The elbow of a robot arm turns on the upper arm and carries the drive that rolls the forearm. From the middle of the elbow axis, x along the forearm and z up: the upper arm's cheeks pass at y ±41.5, rounded to 43 mm about the axis. On the right, a 65 mm gear cartridge seats the housing at y -8, reaches in to y -3.5 with the screw heads of its bearing retainer, and drives the housing with up to 40 N m through a 30 mm hub with six M4 threads and two 4 mm dowels on a 21 mm circle. On the left are a bearing of 52 x 7 mm and an 8 mm stop pin, 32.5 mm from the axis, which sweeps 141°. The roll axis lies at z 75. Its gear unit seats at x 54.5, with a 64 mm body, an 84 mm flange and twelve M3 screws on a 74 mm circle. The forearm starts at x 88, but for a 60 mm neck that reaches in to the gear, and a stop roller that reaches in to x 74 with its screw's head and sweeps out to 41.7 mm from the roll axis. The roll motor, 38 mm across and 82 mm long, lies behind the unit at y -30, z 84, and a loop of cables shares the tail. The housing also takes a cover on each side with three M4 screws, the motor's bracket with two M3 screws, an M5 cross screw that stops the roll, an M4 earth screw, and accessories on two M4 threads on top. Make 1,000 a year.

The housing has two jobs at different widths: a lug between the cheeks, and above it a beam wide enough for gear and cable loop, with open sides; the motor stands out on the right by 2 mm or more, under the cover. I cast both as one hollow A356 piece in sand, with walls of about 3.5 to 7 mm, and machine it from the front, the sides and the top.

The lug is 79 mm wide, 2 mm clear of each cheek. The beam is 94 mm wide and overhangs them, so its underside is scalloped up to z 45.5, which clears the cheeks' 43 mm radius. The tail ends 101 mm behind the axis, past the motor's rear end.

A 5 mm bulkhead carries the roll gear. Its bore locates the 64 mm body, and a shroud round the flange ends at x 86.5, 1.5 mm short of the forearm. A cast strut runs up to the roof on the left, and the cables are tied along it.

The model, in CadQuery:

```python
"""Elbow housing. J3 is the elbow axis, with its middle at the origin, and J4 is the roll axis."""

import math
import cadquery as cq

ELBOW_OFFSET = 75
FOREARM = 210
RANGE = (19, 160)
OVERRUN = 0.5  # degrees from a soft limit to its buffer
LEFT, RIGHT = 1, -1
DRAFT = 1.5
STOCK = 1.5
CAST_WALL = 4.5
RIM_WALL = 3.5
SLIP = 0.03
RING_FIT = 0.015  # a thin bearing is pressed into M7; its journal slides in and is bonded, so that no press force passes the balls
DOWEL_SLOT = 1
LEAD_IN = 0.5
PITCH = 0.7  # M4
CLEAR = 4.5
POINT, RUN_OUT = 140, 2  # drill point; pitches drilled beyond a blind thread
GAUGE_PIN = 4  # J3 and J4 are each zeroed with a pin through both links


def shift(x, y=0, z=0):
    return cq.Location((x, y, z))


def turned(angle):
    return cq.Location((0, 0, 0), (0, 0, 1), angle)


def front(x, y=0, z=0):
    return cq.Location(cq.Plane((x, y, z), (0, 1, 0), (1, 0, 0)))


def side(hand, y, x=0, z=0):
    return cq.Location(cq.Plane((x, hand * y, z), (1, 0, 0), (0, hand, 0)))


def ring(at, pcd, count, start=0):
    return [at * turned(start + 360 * k / count) * shift(pcd / 2) for k in range(count)]


def spun(points):
    return cq.Workplane("XZ").polyline(points).close().revolve(360, (0, 0, 0), (0, 1, 0)).val()


def block(x0, x1, y0, y1, z0, z1):
    return cq.Solid.makeBox(x1 - x0, abs(y1 - y0), z1 - z0, cq.Vector(x0, min(y0, y1), z0))


def rod(at, d, z0, z1, d1=None):
    """A cylinder, or a cone from d to d1, along z of a place."""
    if d1:
        body = cq.Solid.makeCone(d / 2, d1 / 2, z1 - z0)
    else:
        body = cq.Solid.makeCylinder(d / 2, z1 - z0)
    return body.moved(at * shift(0, 0, z0))


def holes(places, d, depth):
    """Holes from their mouths down."""
    return cq.Compound.makeCompound([rod(at, d, -depth, 0) for at in places])


def blind_holes(places, d, depth, drill, drilled):
    tip = drilled + drill / 2 / math.tan(math.radians(POINT / 2))
    hole = spun([(0, 0), (d / 2, 0), (d / 2, -depth), (drill / 2, -depth), (drill / 2, -drilled), (0, -tip)])
    return cq.Compound.makeCompound([hole.moved(at) for at in places])


def fit_seat(at, d, height):
    """A round recess from its floor up, bored to H7, or to M7 for the thin bearing, with a lead-in."""
    r = d / 2
    return spun([(0, 0), (r, 0), (r, height - LEAD_IN), (r + LEAD_IN, height), (0, height)]).moved(at)


def groove(at, radius, width, height, sweep):
    """An arc with round ends that lies evenly about x, from its floor up."""
    h, e = width / 2, math.radians(sweep / 2)
    c, s = math.cos(e), math.sin(e)
    outer, inner = radius + h, radius - h
    return (
        cq.Workplane()
        .moveTo(outer * c, -outer * s)
        .threePointArc((outer, 0), (outer * c, outer * s))
        .threePointArc((radius * c - h * s, radius * s + h * c), (inner * c, inner * s))
        .threePointArc((inner, 0), (inner * c, -inner * s))
        .threePointArc((radius * c - h * s, -radius * s - h * c), (outer * c, -outer * s))
        .close()
        .extrude(height)
        .val()
        .moved(at)
    )


def slope(length):
    return length * math.tan(math.radians(DRAFT))


def outline(chain, inset=0.0, y=0.0):
    """Tangent arcs, anticlockwise in x and z: circles (x, z, radius) in turn with the radii that blend them; hollow ones are negative."""
    circles = []
    for k, item in enumerate(chain):
        if isinstance(item, tuple):
            circles.append((cq.Vector(item[0], item[1], 0), item[2]))
            continue
        (xa, za, ra), (xb, zb, rb) = chain[k - 1], chain[(k + 1) % len(chain)]
        span, a, b = cq.Vector(xb - xa, zb - za, 0), item - ra, item - rb
        way, along = span.normalized(), (a * a - b * b + span.Length ** 2) / (2 * span.Length)
        aside = math.copysign(math.sqrt(a * a - along * along), a * b * item)
        circles.append((cq.Vector(xa, za, 0) + way * along + cq.Vector(-way.y, way.x, 0) * aside, item))
    touch = [c + (d - c) * (r / (r - s)) for (c, r), (d, s) in zip(circles, circles[1:] + circles[:1])]
    arcs = []
    for k, (c, r) in enumerate(circles):
        a, b = (math.atan2((p - c).y, (p - c).x) for p in (touch[k - 1], touch[k]))
        turn = (b - a) % math.tau if r > 0 else -((a - b) % math.tau)
        arcs.append(cq.Edge.makeThreePointArc(*[
            cq.Vector(c.x + abs(r - inset) * math.cos(t), y, c.y + abs(r - inset) * math.sin(t))
            for t in (a, a + turn / 2, a + turn)
        ]))
    return cq.Wire.assembleEdges(arcs)


def crowned(chain, half, crown, reach, inset=0):
    """An outline that falls by crown at half to each side, carried on to reach."""
    fall = inset + crown * (reach / half) ** 2
    return cq.Solid.makeLoft([outline(chain, i, y) for y, i in ((-reach, fall), (0, inset), (reach, fall))])


def prism(chain, inset, y0, y1):
    return cq.Solid.extrudeLinear(outline(chain, inset, y0), [], cq.Vector(0, y1 - y0, 0))


# Sealed hollow strain wave unit: the flange seats on z = 0
UNIT_OD, UNIT_PCD, UNIT_COUNT, UNIT_BODY = 84, 74, 12, 64

# HTD 3M belt: teeth of the gear's pulley, the motor's and the belt
BELT_PITCH = 3
DRIVEN, DRIVER, TEETH = 41, 16, 51


def belt_centres():
    r1, r2 = DRIVEN * BELT_PITCH / math.tau, DRIVER * BELT_PITCH / math.tau
    free = TEETH * BELT_PITCH - math.pi * (r1 + r2)
    return (free + math.sqrt(free ** 2 - 8 * (r1 - r2) ** 2)) / 4


ARM_ROLLER = (30, 55, 10)
THIN = (40, 52, 7)
LINK_HALF = 39.5
GEAR_Y = 44.5
ROLLER_Z = -26.5
GEAR_END = ROLLER_Z - ARM_ROLLER[2]
NOSE = GEAR_Y + GEAR_END
HUB_PILOT, HUB_PCD, WEB = 2, 21, 2.5
WEB_RELIEF = 1.5  # the cored floor stays 2.5 mm from the retainer's screw heads
HUB_DOWEL = 4
PIN_R, PIN_WAY, GAUGE_R = 32.5, -70, 35  # the zeroing pin lies opposite the stop pin
STOP_W, STOP_DEPTH, STOP_FLOOR = 9, 11, 3
BUFFER_L = 7
BUFFER_FOOT = 6.5

# The arc in which a cheek's stop pin runs, with room for a buffer at each end
BUFFER_ANGLE = 2 * math.degrees(math.asin(BUFFER_L / 2 / PIN_R))
STOP_SWEEP = RANGE[1] - RANGE[0] + 2 * (OVERRUN + BUFFER_ANGLE)
ELBOW_STOP = side(LEFT, LINK_HALF - STOP_DEPTH) * turned(PIN_WAY + 90 - sum(RANGE) / 2)

SLEEVE_D, SLEEVE_BORE = 76, 69  # round the cartridge
TAIL, TAIL_R, NOSE_R, BEAM_R = 101, 36.5, 41.5, 1450
BEAM_HALF = 47
BEAM_CROWN = 3
TAPER_R = 570
SEAM = 86.5
ELBOW_BEAM = [(FOREARM, ELBOW_OFFSET, NOSE_R), BEAM_R, (TAIL_R - TAIL, ELBOW_OFFSET, TAIL_R), BEAM_R]
LUG = [(0, 0, 39.5), -150, (60, 44, 12), 900, (-31, 49, 11), -30]
SCALLOP_X, SCALLOP_TOP, SCALLOP_R = 4, 45.5, 150
ELBOW_SCREWS = [(69, ELBOW_OFFSET + 23), (69, ELBOW_OFFSET - 23), (-83, ELBOW_OFFSET)]
PAD_X, PAD_Z = 60, ELBOW_OFFSET + 46.5
J4_SEAT, BULKHEAD, J4_MOTOR_WAY = 54.5, 5, 163
J4_UNIT = front(J4_SEAT, 0, ELBOW_OFFSET)
J4_MOTOR_Z = ELBOW_OFFSET + belt_centres() * math.sin(math.radians(J4_MOTOR_WAY))
BRACKET_Y, BRACKET_X, BRACKET_DEPTH = 48, 40, 8
J4_STOP_X = 80
J4_STOP_Z = 12
J4_STOP = side(LEFT, BEAM_HALF - 0.5, J4_STOP_X, ELBOW_OFFSET + J4_STOP_Z)
ELBOW_STRUT, STRUT_W, STRUT_T = side(LEFT, 37, -4, ELBOW_OFFSET) * turned(-115), 9, 7  # the harness is tied along it; its x runs up to the roof
ELBOW_EARTH = ELBOW_STRUT * shift(27)


def rim_y(x):
    """Half the width of the elbow casting, which draws in behind J3."""
    return BEAM_HALF - TAPER_R + math.sqrt(TAPER_R ** 2 - min(x, 0) ** 2)


def beam_plan():
    """The elbow from above, up to its seam."""
    return (
        cq.Workplane("XY", origin=(0, 0, -100))
        .moveTo(SEAM, BEAM_HALF)
        .lineTo(0, BEAM_HALF)
        .threePointArc((-80, rim_y(-80)), (-160, rim_y(-160)))
        .lineTo(-160, -rim_y(-160))
        .threePointArc((-80, -rim_y(-80)), (0, -BEAM_HALF))
        .lineTo(SEAM, -BEAM_HALF)
        .close()
        .extrude(300)
    )


def scallop(hand, grow=0):
    """The room that a cheek's top sweeps under the elbow."""
    d = 2 * (SCALLOP_R + grow)
    return rod(side(hand, LINK_HALF - grow, SCALLOP_X, SCALLOP_TOP - SCALLOP_R), d, 0, 30, d + 2 * slope(30))


def bracket_pad():
    return block(BRACKET_X - 5, J4_SEAT - BULKHEAD + 1, BRACKET_DEPTH - BRACKET_Y, -BRACKET_Y, J4_MOTOR_Z - 11, J4_MOTOR_Z + 11)


def elbow_skin():
    accessory_pad = (
        cq.Workplane(cq.Plane((PAD_X, 0, PAD_Z), (0, 1, 0), (0, 0, 1)))
        .ellipse(20.5, 7)
        .workplane(offset=-3)
        .ellipse(22, 8.5)
        .loft()
    )
    return (
        cq.Workplane(obj=crowned(ELBOW_BEAM, BEAM_HALF, BEAM_CROWN, BEAM_HALF + 2))
        .intersect(beam_plan())
        .cut(scallop(LEFT))
        .cut(scallop(RIGHT))
        .union(cq.Workplane(obj=crowned(LUG, LINK_HALF, 2.5, LINK_HALF, -2)))
        .union(accessory_pad)
        .union(cq.Workplane(obj=bracket_pad()))
    )


def elbow_room(reach=6):
    wall = J4_SEAT - BULKHEAD
    front_room = block(J4_SEAT + STOCK, SEAM - 3, 4 - BEAM_HALF, BEAM_HALF - 4, 0, 150)
    lug_room = cq.Workplane(obj=prism(LUG, CAST_WALL + 0.5, CAST_WALL - LINK_HALF, LINK_HALF - CAST_WALL)).intersect(
        cq.Workplane(obj=block(-99, wall, -99, 99, -99, 99))
    )
    room = (
        cq.Workplane(obj=crowned(ELBOW_BEAM, BEAM_HALF, BEAM_CROWN - 1, BEAM_HALF + reach, CAST_WALL))
        .cut(block(wall, 300, -99, 99, 0, 150).cut(front_room))
        .cut(scallop(LEFT, CAST_WALL))
        .cut(scallop(RIGHT, CAST_WALL))
        .union(lug_room)
    )

    # Metal that the core leaves standing: the sleeve with its web, and the boss of the thin bearing
    room = room.cut(rod(side(RIGHT, -WEB - STOCK), SLEEVE_D + 1, 0, 50))
    room = room.cut(rod(side(LEFT, LINK_HALF - 10), SLEEVE_D + 1, 0, 20))
    # Metal round the stop groove
    room = room.cut(groove(ELBOW_STOP * shift(0, 0, -STOP_FLOOR), PIN_R, STOP_W + 2 * RIM_WALL, STOP_DEPTH + STOP_FLOOR, STOP_SWEEP))
    room = room.cut(block(-48, 48, -STRUT_W / 2, STRUT_W / 2, -STRUT_T, STOCK).moved(ELBOW_STRUT))

    nose, r = NOSE + STOCK, SLEEVE_BORE / 2
    cartridge_room = spun([
        (0, nose), (18, nose), (20, WEB - WEB_RELIEF), (r, WEB - WEB_RELIEF), (r, LINK_HALF + reach), (0, LINK_HALF + reach),
    ]).moved(side(RIGHT, 0))
    for space in (
        cartridge_room,
        rod(side(LEFT, 20), THIN[1] - 6, 0, LINK_HALF - 20 + reach),
        rod(J4_UNIT, UNIT_OD - 2 * STOCK, STOCK, SEAM - J4_SEAT + reach),
        rod(J4_UNIT, UNIT_BODY - 2 * STOCK, -BULKHEAD - 1, STOCK + 1),
    ):
        room = room.union(cq.Workplane(obj=space))

    for hand in (LEFT, RIGHT):
        # bosses of the tail screws, each on a rib
        room = room.cut(rod(side(hand, 0, *ELBOW_SCREWS[2]), 9, 29, BEAM_HALF))
        room = room.cut(block(-TAIL, ELBOW_SCREWS[2][0], hand * 29, hand * 36, ELBOW_OFFSET - 3, ELBOW_OFFSET + 3))
        for x, z in ELBOW_SCREWS[:2]:
            room = room.cut(rod(side(hand, 36, x, z), 11, 0, 10))
    return room.cut(bracket_pad()).cut(rod(J4_STOP, 11, -7, 0))


housing = elbow_skin().cut(elbow_room())

# What the housing has for the cartridge on the right and the thin bearing on the left
hub = side(RIGHT, NOSE - HUB_PILOT)
hub_depth = NOSE - HUB_PILOT + WEB + STOCK
dowel_hole, dowel_slot = ring(hub, HUB_PCD, 2)
slot = (
    cq.Workplane()
    .rect(HUB_DOWEL + DOWEL_SLOT, HUB_DOWEL + SLIP)
    .extrude(hub_depth)
    .edges("|Z")
    .fillet(1.6)
    .val()
)
housing = (
    housing
    .cut(rod(side(RIGHT, NOSE), 42, 0, STOCK))  # hub face
    .cut(fit_seat(hub, ARM_ROLLER[0], HUB_PILOT))
    .cut(holes(ring(hub, HUB_PCD, 6, 30), CLEAR, hub_depth))
    # A reamed hole locates, and a slot that points toward it clocks.
    .cut(holes([dowel_hole], HUB_DOWEL, hub_depth))
    .cut(slot.moved(dowel_slot * shift(0, 0, -hub_depth)))
    .cut(rod(side(LEFT, LINK_HALF - 11), THIN[1] - 3, 0, 11))  # cable way
    .cut(fit_seat(side(LEFT, LINK_HALF - THIN[2]), THIN[1] - RING_FIT, THIN[2]))
    .cut(rod(side(LEFT, WEB), 31, 0, STOCK))  # screw face
)

# Stop groove, buffer holes on the floor at each end, and zeroing hole
buffer_places = [ELBOW_STOP * turned(end * STOP_SWEEP / 2) * shift(PIN_R) for end in (1, -1)]
gauge_place = side(LEFT, LINK_HALF) * turned(PIN_WAY) * shift(-GAUGE_R)
housing = (
    housing
    .cut(groove(ELBOW_STOP, PIN_R, STOP_W, STOP_DEPTH, STOP_SWEEP))
    .cut(holes(buffer_places, BUFFER_FOOT, STOP_FLOOR))
    .cut(blind_holes([gauge_place], GAUGE_PIN, 5, GAUGE_PIN - 0.2, 6))
)

# Earth, J4 stop and zeroing hole, bracket and cover threads
bracket_places = [side(RIGHT, BRACKET_Y, BRACKET_X, J4_MOTOR_Z) * shift(0, y) for y in (-6.5, 6.5)]
cover_places = [side(hand, rim_y(x) + 0.5, x, z) for hand in (LEFT, RIGHT) for x, z in ELBOW_SCREWS]
housing = (
    housing
    .cut(rod(ELBOW_EARTH, 14, 0, STOCK))
    .cut(holes([ELBOW_EARTH], 4, STRUT_T))
    .cut(rod(J4_STOP, 9.5, 0, 0.5))
    .cut(holes([J4_STOP], 5, 7.5))
    .cut(holes([side(RIGHT, BEAM_HALF, J4_STOP_X, ELBOW_OFFSET)], GAUGE_PIN, 5))
    .cut(holes(bracket_places, 3, BRACKET_DEPTH))
    .cut(blind_holes(cover_places, 4, 8.5, 4 - PITCH, 8.5 + RUN_OUT * PITCH))
)

# Gear unit and accessory threads
housing = (
    housing
    .cut(rod(J4_UNIT, UNIT_OD + 0.6, 0, SEAM - J4_SEAT))
    .cut(fit_seat(J4_UNIT * shift(0, 0, -BULKHEAD), UNIT_BODY, BULKHEAD))
    .cut(holes(ring(J4_UNIT, UNIT_PCD, UNIT_COUNT), 3, BULKHEAD))
    .cut(holes([shift(PAD_X, y, PAD_Z) for y in (-13, 13)], 4, 7.5))
)

result = housing
```
